On the Ø6 shaft of a rotary solenoid, a small crank turns 55° and pulls a link. The solenoid gives up to 0.3 N m, and near its seat the link's force reaches 146 N. The link hangs on a pin with a Ø4 stud, 8.5 mm from the shaft's axis; its middle runs 3 mm in front of the crank's front face, so it also twists the crank.

From that front face there are 4.5 mm to the plate behind. Two Ø9 washers lie on that plate, 13 mm from the axis and about 62° beyond each end of the swing. The crank must not slip on the shaft, yet must come off for service. It works dry, under vibration; 1,500 are needed yearly.

A flat lever is enough, cut by laser from 4 mm S355. That is nearly all the depth available, with 0.5 mm left to the plate, and it gives the pressed stud the longest grip against the twist of 146 N × 3 mm.

The hub has a radius of 6 mm and the eye 5 mm, which leaves 3 mm of steel round both holes. The straight sides between hub and eye come nearest to the washers, with just over 1.6 mm left at either end of the swing.

A Ø2 spring pin through hub and shaft fixes the crank. The solenoid's full torque puts 300 / 6 = 50 N on each side of it. It lies at mid-thickness, square to the lever, with 1 mm of steel above and below, and can be driven out again.

Both bores are reamed in one jig, so that the 8.5 mm is true. Each has a 0.3 mm lead-in on the side from which its shaft or stud enters. Zinc plating protects the steel.

The model, in build123d:

```python
"""Crank."""

import math
from build123d import *

def polar(radius, angle, centre=(0, 0)):
    return centre[0] + radius * math.cos(math.radians(angle)), centre[1] + radius * math.sin(math.radians(angle))


LEAD_IN = 0.3
SMALL_PIN = 2
SOLENOID_SHAFT = 6
CRANK_L = 8.5
CRANK_T = 4
CRANK_HUB_R = 6
CRANK_EYE_R = 5
STUD_D = 4


def lever_outline(length, hub_r, eye_r):
    lean = math.degrees(math.acos((hub_r - eye_r) / length))
    with BuildSketch() as outline:
        with BuildLine():
            hub = ThreePointArc(polar(hub_r, lean), (-hub_r, 0), polar(hub_r, -lean))
            eye = ThreePointArc(polar(eye_r, -lean, (length, 0)), (length + eye_r, 0), polar(eye_r, lean, (length, 0)))
            Line(hub @ 1, eye @ 0)
            Line(eye @ 1, hub @ 0)
        make_face()
    return outline.sketch


def cross_hole(diameter, level, length=40):
    """A pin hole along x."""
    return Pos(0, 0, level) * Solid.make_cylinder(diameter / 2, length, Plane.YZ.offset(-length / 2))


def rims(part, *diameters):
    """The full circles of these diameters."""
    return part.edges().filter_by(GeomType.CIRCLE).filter_by(lambda e: e.is_closed and any(abs(2 * e.radius - d) < 1e-3 for d in diameters))


with BuildPart() as crank:
    extrude(lever_outline(CRANK_L, CRANK_HUB_R, CRANK_EYE_R), amount=CRANK_T, dir=(0, 0, 1))
    Hole(SOLENOID_SHAFT / 2)
    with Locations((CRANK_L, 0)):
        Hole(STUD_D / 2)
    chamfer(rims(crank, SOLENOID_SHAFT).group_by(Axis.Z)[-1] + rims(crank, STUD_D).group_by(Axis.Z)[0], LEAD_IN)
    add(cross_hole(SMALL_PIN, CRANK_T / 2).rotate(Axis.Z, 90), mode=Mode.SUBTRACT)

result = crank.part
```
